Bolted to a cobot's wrist by an ISO 9409-1-50-4-M6 flange, this plate is the robot's half of a tool changer and carries 80 N m in bending and in torsion. Its datum is the mating face's centre, with depth counted into the tool half: that half has a C-shaped land 59 mm across and 2.5 mm high, open 17 mm wide towards the air ports at +X, with the corners of that opening rounded 5 mm at the rim and 6.5 mm at the slot, a 2.7 mm index hole in the land at X -22.2, and slots 25 × 10 mm along Y at X ±10, free to 14 mm deep. Steel jaws slide in at both slot ends to Y ±9, their gripping faces 9.5 mm deep there and falling away at 14° outwards, with up to 740 N each. Two air lines at 10 bar meet it at (26.2, ±5.3), sealed by O-rings in the tool half, and three modules with T-studs 15 mm apart hang on flats 35 mm out at 45°, -45° and 180°. The studs are 5.9 mm wide at the neck and 8.2 mm at the head, reach 4.15 mm in and carry a sprung 3 mm ball each at the end, 3 mm behind the mating face. Yearly need: 400, light enough for the arm.

Lugs and plate are one piece of 7075-T6, turned, milled and hard anodised, so no screw sits between plate and lugs.

Each lug is a T, 22.8 × 7.8 mm at the head with a 14 mm neck. A jaw's 740 N acts about 3.2 mm outside the neck, where the head is 4.9 mm thick: 2,370 N mm on 31 mm³, or about 76 MPa. The undersides slope at 14° to match the jaws. The neck corners under the heads have a 2.5 mm radius, the smallest cutter that reaches there; those at the pedestals are sharp. At 13.9 mm the lugs stay 0.1 mm short of the slots' free depth.

Pedestals at the lugs' feet fill the slots with 0.02 mm a side and take torsion. A recess 2.6 mm deep centres on the land and clears its top by 0.1 mm.

The plate is 10 mm thick. That takes the wrist screws' 12.6 mm countersinks, a 6.5 mm deep dowel hole and the air channels, which enter from the side and turn up to the face.

CAD program (build123d, mm):

```python
"""Robot plate."""

from math import cos, radians, sin, tan
from build123d import *

BODY_D = 74.5
SEAT_AT = 35
SEAT_ANGLES = (45, -45, 180)
PORT_FACE, PORT_FACE_W = 33.2, 23
HORN_ANGLE, SCOOP_R = 22, 6.5
REAR_FLAT = 34.5
CORNER_R = 2
EDGE_R = 1
BREAK = 0.4
LEAD_IN = 0.3
BOLT_CIRCLE = 50
BOLT_HOLE = 6.5
BOLT_SINK_D = 12.6  # ISO 15065 countersink for M6: 0.3 round the 12 mm heads of the wrist screws
BOLT_SINK_Z = -3.6
REGISTER_D = 31.5  # H7 recess, g6 spigot
REGISTER_PLAY = 0.02
SPIGOT_H = 2.5
RECESS_DEPTH = 6
BOSS_CHAMFER = 0.8
DOWEL_D = 6
ROBOT_DOWEL_DEPTH = 6.5
REAM_STOCK, REAM_RUN = 0.2, 0.6
PITCH = {5: 0.8, 6: 1, 7: 1, 8: 0.5}
ROBOT_T = 10
TOOL_T = 20
LAND_D, LAND_H = 59, 2.5
LAND_GAP = 17
LAND_TIP_R, LAND_THROAT_R = 5, 6.5
LAND_PLAY, LAND_AIR = 0.03, 0.1
PEDESTAL_PLAY = 0.02  # a side: 0.09 degrees of twist either way
LUG_PITCH = 20
SLOT_L, SLOT_W = 25, 10
PEDESTAL_H = 2
LUG_L, LUG_W = 22.8, 7.8
LUG_H = TOOL_T - RECESS_DEPTH - LAND_AIR  # coupled, the heads stay out of the tool's centring recess
NECK_L = 14
NECK_R = 2.5  # the smallest cutter that reaches under the heads
HEAD_UNDER = 10.1
RAMP = 14  # degrees; greased, it holds 80 N m from a friction of 0.1 up
INDEX_HOLE_D, INDEX_HOLE_X = 2.7, -22.2
INDEX_HOLE_DEPTH = 4
PORT, PORT_PITCH, PORT_Z = 5, 10.6, -4.6
PORT_THREAD = 4.5
CHANNEL_D, RISER_X = 2.7, 26.2
CROSS_CHANNEL_D, CHANNEL_OVERRUN = 2.8, 0.5
MODULE_W = 25.5
STUD_PITCH, STUD_Z = 15, -3
SEAT_NECK_W, SEAT_HEAD_W, SEAT_LIP, SEAT_DEPTH = 6, 8.3, 2, 4.2
CLICK_D, CLICK_DEPTH = 2.5, 0.8  # the ball bears on the hole's edge at 56 degrees: a module holds 27 N
CLICK_LEAD_D, CLICK_LEAD_Z = 3, 1  # a countersink that leads the ball over the seat's edge
DOWN = (Align.CENTER, Align.CENTER, Align.MAX)
OUTWARD = (Align.MIN, Align.CENTER)
ABOVE = (Align.CENTER, Align.MIN)


def polar(radius, angle, centre=(0, 0)):
    return (centre[0] + radius * cos(radians(angle)), centre[1] + radius * sin(radians(angle)))


def pair(x, y):
    return [(x, y), (x, -y)]


LUGS = [(LUG_PITCH / 2, 0), (-LUG_PITCH / 2, 0)]
BOLTS = [polar(BOLT_CIRCLE / 2, 45 + 90 * k) for k in range(4)]
DOWEL_AT = (BOLT_CIRCLE / 2, 0)
RISERS = pair(RISER_X, PORT_PITCH / 2)


def level(z):
    return Plane.XY.offset(z)


def drilled(at, along, *steps, point=140, mouth=0):
    """The room of a hole: (diameter, depth) steps, the drill's point and a chamfered mouth."""
    first = steps[0][0] / 2
    outline, depth = [(0, 0), (first + mouth, 0)] if mouth else [(0, 0)], mouth
    for d, to in steps:
        outline += [(d / 2, depth), (d / 2, to)]
        depth = to
    outline.append((0, depth + steps[-1][0] / 2 / tan(radians(point / 2))))
    with BuildPart() as hole:
        with BuildSketch(Plane.XZ):
            Polygon(*outline, align=None)
        revolve(axis=Axis.Z)
    return Plane(at, z_dir=along).location * hole.part


def tap_drill(size, depth):
    return (size - PITCH[size], depth + 1.55 * PITCH[size])


def tapped(at, along, size, depth):
    return drilled(at, along, (size, depth), tap_drill(size, depth))


def reamed(at, along, d, depth, point=140):
    return drilled(at, along, (d, depth), (d - REAM_STOCK, depth + REAM_RUN), point=point, mouth=LEAD_IN)


def edges_at(builder, z):
    return builder.edges().filter_by(Plane.XY).filter_by_position(Axis.Z, z - 0.001, z + 0.001)


def body_outline():
    foot = (PORT_FACE, PORT_FACE_W / 2)
    horn = polar(2 * BODY_D, 90 - HORN_ANGLE, foot)
    with BuildSketch() as outline:
        Circle(BODY_D / 2)
        Rectangle(BODY_D, BODY_D / 2, align=OUTWARD)
        for at, angle in [(REAR_FLAT, 135), (REAR_FLAT, -135), *((SEAT_AT, a) for a in SEAT_ANGLES)]:
            with PolarLocations(at, 1, angle):
                Rectangle(BODY_D, BODY_D, align=OUTWARD, mode=Mode.SUBTRACT)
        Polygon(*pair(*foot), *pair(*horn)[::-1], align=None, mode=Mode.SUBTRACT)
        fillet(outline.vertices().filter_by(lambda v: v.X < SEAT_AT / 2 or v.X > PORT_FACE + BREAK), CORNER_R)
        fillet(outline.vertices().sort_by_distance((PORT_FACE, 0, 0))[:2], SCOOP_R)
    return outline.sketch


def slots_outline(play=0):
    with BuildSketch() as slots:
        with Locations(*LUGS):
            SlotOverall(SLOT_L - 2 * play, SLOT_W - 2 * play, rotation=90)
    return slots.sketch


def lugs_outline():
    with BuildSketch() as lugs:
        with Locations(*LUGS):
            SlotOverall(LUG_L, LUG_W, rotation=90)
    return lugs.sketch


def land_outline(play=0, slot_play=0):
    """The C-shaped land; with play, the recess that takes it."""
    with BuildSketch() as land:
        Circle(LAND_D / 2 + play)
        add(slots_outline(slot_play), mode=Mode.SUBTRACT)
        with Locations(LUGS[0]):
            Rectangle(LAND_D, LAND_GAP - 2 * play, align=OUTWARD, mode=Mode.SUBTRACT)
        for end, radius in ((-1, LAND_TIP_R), (0, LAND_THROAT_R)):
            on_gap = land.vertices().filter_by(lambda v: abs(abs(v.Y) - LAND_GAP / 2 + play) < 0.001)
            fillet(on_gap.group_by(Axis.X)[end], radius + play)
    return land.sketch


def stud_outline(width):
    """Two U shapes across y and z that run out at the mating face."""
    with BuildSketch() as studs:
        with Locations((STUD_PITCH / 2, 0), (-STUD_PITCH / 2, 0)):
            SlotCenterToCenter(-2 * STUD_Z, width, rotation=90)
        Rectangle(2 * MODULE_W, MODULE_W, align=ABOVE, mode=Mode.SUBTRACT)
    return studs.sketch


def seat_pockets():
    """The T-pockets of the three module seats, each with a hole for the click."""
    with BuildPart() as seat:
        for width, start, end in ((SEAT_NECK_W, 0, SEAT_LIP), (SEAT_HEAD_W, SEAT_LIP, SEAT_DEPTH)):
            with BuildSketch(Plane.YZ.offset(SEAT_AT - start)):
                add(stud_outline(width))
            extrude(amount=start - end)
        for x, y in pair(SEAT_AT, STUD_PITCH / 2):
            add(drilled((x, y, STUD_Z), (-1, 0, 0), (CLICK_D, SEAT_DEPTH + CLICK_DEPTH)))
            add(drilled((x, y, CLICK_LEAD_Z), (-1, 0, 0), (CLICK_LEAD_D, SEAT_DEPTH), point=90))
    return [Rot(Z=angle) * seat.part for angle in SEAT_ANGLES]


def air_channels():
    """M5 ports whose channels turn up to the mating face."""
    rooms = []
    for x, y in RISERS:
        rooms.append(tapped((PORT_FACE, y, PORT_Z), (-1, 0, 0), PORT, PORT_THREAD))
        rooms.append(drilled((PORT_FACE, y, PORT_Z), (-1, 0, 0), (CROSS_CHANNEL_D, PORT_FACE - x + CHANNEL_OVERRUN)))
        rooms.append(drilled((x, y, 0), (0, 0, -1), (CHANNEL_D, CHANNEL_OVERRUN - PORT_Z)))
    return rooms


def ramp_depth(y):
    """How far the underside of a lug's head lies from the mating face."""
    return HEAD_UNDER + (y - LUG_L / 2) * tan(radians(RAMP))


def neck_outline():
    """The two notches, across y and z, that make a lug a T."""
    with BuildSketch() as notches:
        Polygon((NECK_L / 2, PEDESTAL_H), (LUG_L, PEDESTAL_H), (LUG_L, ramp_depth(LUG_L)), (NECK_L / 2, ramp_depth(NECK_L / 2)), align=None)
        fillet(notches.vertices().group_by(Axis.X)[0].sort_by(Axis.Y)[-1], NECK_R)
        mirror(about=Plane.YZ)
    return notches.sketch


with BuildPart() as plate:
    extrude(body_outline(), amount=-ROBOT_T)
    fillet(edges_at(plate, -ROBOT_T), EDGE_R)
    chamfer(edges_at(plate, 0), BREAK)
    extrude(land_outline(LAND_PLAY, PEDESTAL_PLAY), amount=-(LAND_H + LAND_AIR), mode=Mode.SUBTRACT)
    with BuildSketch(Plane.XZ.rotated((0, 0, 45))):
        with Locations((LAND_D / 2 + LAND_PLAY, 0)):
            RegularPolygon(BREAK, 4)
    revolve(axis=Axis.Z, revolution_arc=270, mode=Mode.SUBTRACT)
    with BuildPart() as pedestals:
        extrude(slots_outline(PEDESTAL_PLAY), amount=PEDESTAL_H)
        fillet(edges_at(pedestals, PEDESTAL_H), EDGE_R)
    with BuildPart() as lugs:
        extrude(level(PEDESTAL_H) * lugs_outline(), amount=LUG_H - PEDESTAL_H)
        fillet(edges_at(lugs, LUG_H), EDGE_R)
        extrude(Plane.YZ * neck_outline(), amount=LUG_PITCH, both=True, mode=Mode.SUBTRACT)
    with Locations((0, 0, -ROBOT_T)):
        Cylinder((REGISTER_D - REGISTER_PLAY) / 2, SPIGOT_H, align=DOWN)
    chamfer(edges_at(plate, -ROBOT_T - SPIGOT_H), BOSS_CHAMFER)
    for x, y in BOLTS:
        add(drilled((x, y, 0), (0, 0, -1), (BOLT_SINK_D, -BOLT_SINK_Z), point=90), mode=Mode.SUBTRACT)
    with Locations(*BOLTS):
        Hole(BOLT_HOLE / 2)
    add(reamed((*DOWEL_AT, -ROBOT_T), (0, 0, 1), DOWEL_D, ROBOT_DOWEL_DEPTH), mode=Mode.SUBTRACT)
    add(drilled((INDEX_HOLE_X, 0, -LAND_H), (0, 0, -1), (INDEX_HOLE_D, INDEX_HOLE_DEPTH)), mode=Mode.SUBTRACT)
    for room in air_channels() + seat_pockets():
        add(room, mode=Mode.SUBTRACT)

result = plate.part
```
